A welded conveyor frame is closed at each end by a member at the top and another at the bottom, which join its long side tubes. Those are 40 mm square and stand 1,236 mm apart, face to face. A sheet end panel is screwed to the outer face with M4 screws, at the middle and 560 mm to either side. Someone may step on the member, so allow 1,000 N at mid-length. The upper member also carries the bed's end rail. Needed: 160 a year.

I use the section of the side tubes, 40 × 40 × 4 mm in S235. The faces then lie flush and the welds run round equal edges. The beads are ground flush on the outer face, so that the panel sits flat, and on top of the upper member, where the bed's side rails lie across them. The piece is sawn square to 1,236 mm.

As a simply supported beam it sees 1,000 × 1.236 / 4 = 309 N m. With I = (40⁴ − 32⁴)/12 = 126,000 mm⁴, less 6% for the rounded corners, the stress is 52 MPa, and the welded ends lower it further.

The 4 mm wall also takes the panel's screws directly. An M4 thread finds more than five pitches in it, so no rivet nuts are needed. The three holes are drilled and tapped in a jig before welding, on the middle line of the outer face.

CAD program (build123d, mm):

```python
"""End tube."""

from collections import namedtuple
from build123d import *

WAYS = {"+X": (1, 0, 0), "-X": (-1, 0, 0), "+Y": (0, 1, 0), "-Y": (0, -1, 0), "+Z": (0, 0, 1), "-Z": (0, 0, -1)}
LOW, HIGH = (Align.CENTER, Align.CENTER, Align.MIN), (Align.CENTER, Align.CENTER, Align.MAX)


def at(x=0, y=0, z=0, way="+Z"):
    """A place on a face; its own z points out of the metal, along way."""
    return Plane((x, y, z), x_dir=(0, 1, 0) if "X" in way else (1, 0, 0), z_dir=WAYS[way]).location


PITCH = {3: 0.5, 4: 0.7, 5: 0.8, 6: 1, 8: 1.25, 10: 1.5, 12: 1.75, 16: 2}
TAP_DRILL = {3: 2.5, 4: 3.3, 5: 4.2, 6: 5, 8: 6.8, 10: 8.5, 12: 10.2, 16: 14}
CLEAR = {3: 3.4, 4: 4.5, 5: 5.5, 6: 6.6, 8: 9, 10: 11, 12: 13.5, 16: 18}
FLAT_HEAD = {6: 13.44}  # ISO 10642
LEAD_IN = 0.5  # chamfer of every spigot, seat and shaft end
STOCK = 3  # machining allowance on castings
RUN_OUT = 3  # pitches of drilled hole beyond a blind thread
Facing = namedtuple("Facing", "place width height stock", defaults=(STOCK,))
Bore = namedtuple("Bore", "place d depth cored fit", defaults=(0, False))
Pocket = namedtuple("Pocket", "place width height radius depth")
Undercut = namedtuple("Undercut", "place outside d width")  # the back of a flange
Gauged = namedtuple("Gauged", "places d depth")  # blind and reamed, for a pin of the zeroing gauge
Countersunk = namedtuple("Countersunk", "places m depth")
Tapped = namedtuple("Tapped", "places m depth through fine", defaults=(False, 0))  # fine: the pitch, where it isn't the coarse one


def thread_of(f):
    """The tap drill and the pitch of a tapped hole."""
    return (f.m - f.fine, f.fine) if f.fine else (TAP_DRILL[f.m], PITCH[f.m])


def machine(*features):
    """Cuts the features from the piece that is being built."""
    for f in features:
        if isinstance(f, Facing):
            with Locations(f.place):
                Box(f.width, f.height, f.stock + 1, align=LOW, mode=Mode.SUBTRACT)
        elif isinstance(f, Bore):
            edge = LEAD_IN if f.fit else 0.0
            wall = [(f.d + 2 * edge, 0), (f.d, -edge)] if f.fit else [(f.d, 0)]
            add(f.place * spun([(0, 0), *wall, (f.d, -f.depth), (0, -f.depth)]), mode=Mode.SUBTRACT)
        elif isinstance(f, Pocket):
            with BuildSketch(f.place) as mouth:
                RectangleRounded(f.width, f.height, f.radius)
            extrude(mouth.sketch, -f.depth, mode=Mode.SUBTRACT)
        elif isinstance(f, Undercut):
            add(f.place * spun([(f.d, 0), (f.outside + 2, 0), (f.outside + 2, -f.width), (f.d, -f.width)]), mode=Mode.SUBTRACT)
        elif isinstance(f, Tapped):
            core, pitch = thread_of(f)
            end = f.depth + RUN_OUT * pitch
            floor = [(0, -f.depth)] if f.through else [(core, -f.depth), (core, -end), (0, -end)]
            with Locations(*f.places):
                add(spun([(0, 0), (f.m, 0), (f.m, -f.depth), *floor]), mode=Mode.SUBTRACT)
        elif isinstance(f, Gauged):
            with Locations(*f.places):
                add(spun([(0, 0), (f.d, 0), (f.d, -f.depth), (0, -f.depth - 0.3 * f.d)]), mode=Mode.SUBTRACT)
        elif isinstance(f, Countersunk):
            mouth, hole = FLAT_HEAD[f.m], CLEAR[f.m]
            with Locations(*f.places):
                add(spun([(0, 0), (mouth, 0), (hole, (hole - mouth) / 2), (hole, -f.depth), (0, -f.depth)]), mode=Mode.SUBTRACT)
        else:
            with Locations(*f.places):
                Cylinder(f.d / 2, f.depth, align=HIGH, mode=Mode.SUBTRACT)


def spun(outline):
    """A solid of revolution about z, from (diameter, z) corners."""
    with BuildPart() as solid:
        with BuildSketch(Plane.XZ) as half:
            Polygon(*[(d / 2, z) for d, z in outline], align=None)
        revolve(half.sketch, Axis.Z)
    return solid.part


def square_tube(length, size, wall, radius):
    """Along x, about its middle."""
    with BuildPart() as tube:
        with BuildSketch(at(way="+X")):
            RectangleRounded(size, size, radius)
            RectangleRounded(size - 2 * wall, size - 2 * wall, radius - wall, mode=Mode.SUBTRACT)
        extrude(amount=length / 2, both=True)
    return tube.part


BED_W = 1320
PANEL_T = 2
TUBE, TUBE_WALL, TUBE_R = 40, 4, 5
FRAME_Y = BED_W / 2 - PANEL_T - TUBE / 2
CROSS_L = 2 * FRAME_Y - TUBE
END_PANEL_YS = (-560, 0, 560)
END_TUBE_CUTS = [Tapped([at(y, -TUBE / 2, 0, "-Y") for y in END_PANEL_YS], 4, TUBE_WALL, True)]


def frame_tube(length):
    return square_tube(length, TUBE, TUBE_WALL, TUBE_R)


stock = frame_tube(CROSS_L)
cuts = END_TUBE_CUTS

with BuildPart() as piece:
    add(stock)
    machine(*cuts)

result = piece.part
```
